- Seats the fixed shaft of a driven wheel under the flat web of a suspension arm.
- Datum: a point on the web's underside; x along the shaft, y across it.
- Shaft: 16 mm, axis 21.5 mm below the web, reaching in from outboard to 15 mm past the datum. Its underside has a flat 7 mm from the axis.
- A clamp plate is pulled up against that flat by four M6 screws through the web at x ±11, y ±14.5.
- The web also has 6.6 mm holes at x ±22, y 14.5, and a 4.1 mm locating hole and slot at x ±22, y 0.
- Flat room on the web: 57 mm along x; y from -28 to 24.
- Load: 830 N upward at the wheel, 75 mm outboard of the datum, and 12 N·m about the shaft.
- 6,000 a year.

The shaft must sit square to the arm while the wheel tries to lever it out. A groove of the shaft's own radius does this. At 6,000 a year I have it extruded into a 6061-T6 bar, so each saddle is sawn, drilled, tapped and reamed.

The body is 56 x 45 x 19.5 mm, which fits the flat of the web. It has 13.5 mm of metal over the shaft, and the groove is 6 mm deep. That leaves 9 mm between saddle and clamp plate, so the clamp bears on the flat alone and also stops the shaft turning.

The wheel's load levers about the outboard end: 830 N x 47 mm = 39 N·m. The clamp screws lie 17 and 39 mm from that end, so the far pair takes about 420 N each, little for M6.

Two M6 threads at x ±22 hold the saddle to the web, and two 4 mm dowel holes set its direction.

The part in build123d (millimetres):

```python
"""Shaft saddle, drawn upside down (turned over about y): z = 0 is the face on the web, and z points down."""

from build123d import *

SIDES = (1, -1)  # both ways from the middle
CLEAR = {3: 3.4, 4: 4.5, 5: 5.5, 6: 6.6}  # clearance holes, ISO 273 medium


def both_sides(half):
    """The whole of an outline whose right half is given."""
    return half + [(-p[0], *p[1:]) for p in reversed(half)]


SHAFT_D = 16
DOWEL = dict(d=4, length=10, x=22, slip=4.1)  # ISO 2338; two set the saddle in the arm; slip: their hole in the web
SADDLE = dict(w=45, length=56, under=13.5, rise=6)
CLAMP_Y = 14.5
CLAMP_HOLES = [(a * 11, b * CLAMP_Y) for a in SIDES for b in SIDES]
SADDLE_HOLES = [(a * DOWEL["x"], CLAMP_Y) for a in SIDES]  # these screws hold the web down on the saddle, near its ends


def saddle_section():
    s = SADDLE
    with BuildSketch() as section:
        RectangleRounded(s["w"], s["under"] + s["rise"], 1, align=(Align.CENTER, Align.MIN))
        with Locations((0, s["under"] + SHAFT_D / 2)):
            Circle(SHAFT_D / 2, mode=Mode.SUBTRACT)
    return section.sketch.face()


with BuildPart() as saddle:
    extrude(Plane.YZ * saddle_section(), SADDLE["length"] / 2, both=True)
    with Locations(*CLAMP_HOLES):
        Hole(CLEAR[6] / 2)
    with Locations(*SADDLE_HOLES):
        Hole(3)
    with Locations(*both_sides([(DOWEL["x"], 0)])):
        Hole(DOWEL["d"] / 2)

result = saddle.part
```
